Sixteen ultraviolet LEDs on a flat circuit board give off 34 W, and this part carries the heat from the board's copper back into an aluminium lamp body. Datum: the middle of the board.

- LEDs stand on a 22 mm grid, at ±11 and ±33 mm both ways.
- The body has a recess 80 mm square with 5.5 mm corners, 0.4 mm below the board's seat.
- Five round lands, 7 mm across, stand in the recess at seat height, at (0, 0) and (±22, ±22). Screws pull the board down on them.
- Near the corner LEDs, four countersunk screw heads lie 0.2 mm below the recess's floor, in sinks 9.4 mm across at (±28.6, ±28.6).
- A plug passes through an opening 9 mm in x by 14 mm in y, centred at (-28.5, 0).
- Less than 5 K may be lost here under any LED.
- It must make up for small unevenness and let the board be changed. Ten a year.

Left as air, the 0.4 mm recess would all but insulate the LEDs. Paste would fill it but make a mess of every board change. I use soft heat-conducting silicone sheet, 3 W/m K and 0.5 mm thick, cut by laser.

Each LED sheds about 2.1 W. If that spreads over only 10 x 10 mm, the 0.4 mm layer costs 2.1 x 0.0004/(3 x 0.0001) = 2.8 K. The plug's opening takes a tenth of that patch from the two LEDs beside it, which makes 2.8/0.9 = 3.1 K there. The pad may not touch the sunk screw heads. They take about a quarter of the patch from each corner LED, which makes 2.8/0.75 = 3.7 K, the most under any LED.

The pad is 79 mm square, half a millimetre short of the recess all round, and reaches 6.5 mm past the outer LEDs. Three slots, each 66 mm in x by 10 mm in y, run between the rows of LEDs, centred at x = 0 and y = 0 and ±22. They clear the lands, so the screws clamp on metal. An 11 x 16 mm opening lets the plug through. It stands back 1 mm all round from the opening in the body, since the pad's edge swells by about that much when it is squeezed.

The slots also give the silicone room. With only 8 mm holes round the lands and a 9 x 14 mm opening, the pad would hold about 2,920 mm³ and the recess only 2,430. Silicone hardly compresses, and from the far side the surplus would have to creep some 60 mm through a 0.4 mm gap to the plug's opening, which the plug needs. The board would bow over the pad and not sit down on its lands.

With the slots it holds about 2,090 mm³, which finds room even if the sheet is a tenth too thick. On the first lamp, check that the board sits down on all five lands.

CAD program (CadQuery, mm):

```python
"""Thermal pad."""

import cadquery as cq

LED_PITCH = 22
PAD_T = 0.5
PAD_W = 80
PAD_PLAY = 0.5
PAD_SLOT = (66, 10)  # between the rows of LEDs, round the lands: room for the silicone that is squeezed out
PAD_SWELL = 1  # the pad stands back so far from the plug's opening, since its edge swells when squeezed
LED_PLUG_X = -28.5
LED_PLUG_WAY = (9, 14)


def rounded_square(width, r, x=0, y=0, length=None):
    return (
        cq.Workplane("XY")
        .box(width, length or width, PAD_T, centered=(True, True, False))
        .edges("|Z")
        .fillet(r)
        .translate((x, y, 0))
    )


def thermal_pad():
    pad = rounded_square(PAD_W - 2 * PAD_PLAY, 5.5)
    pad = pad.cut(
        rounded_square(LED_PLUG_WAY[0] + 2 * PAD_SWELL, 3.2, x=LED_PLUG_X, length=LED_PLUG_WAY[1] + 2 * PAD_SWELL)
    )
    for y in (-LED_PITCH, 0, LED_PITCH):
        pad = pad.cut(rounded_square(PAD_SLOT[0], 3, y=y, length=PAD_SLOT[1]))
    return pad


result = thermal_pad()
```
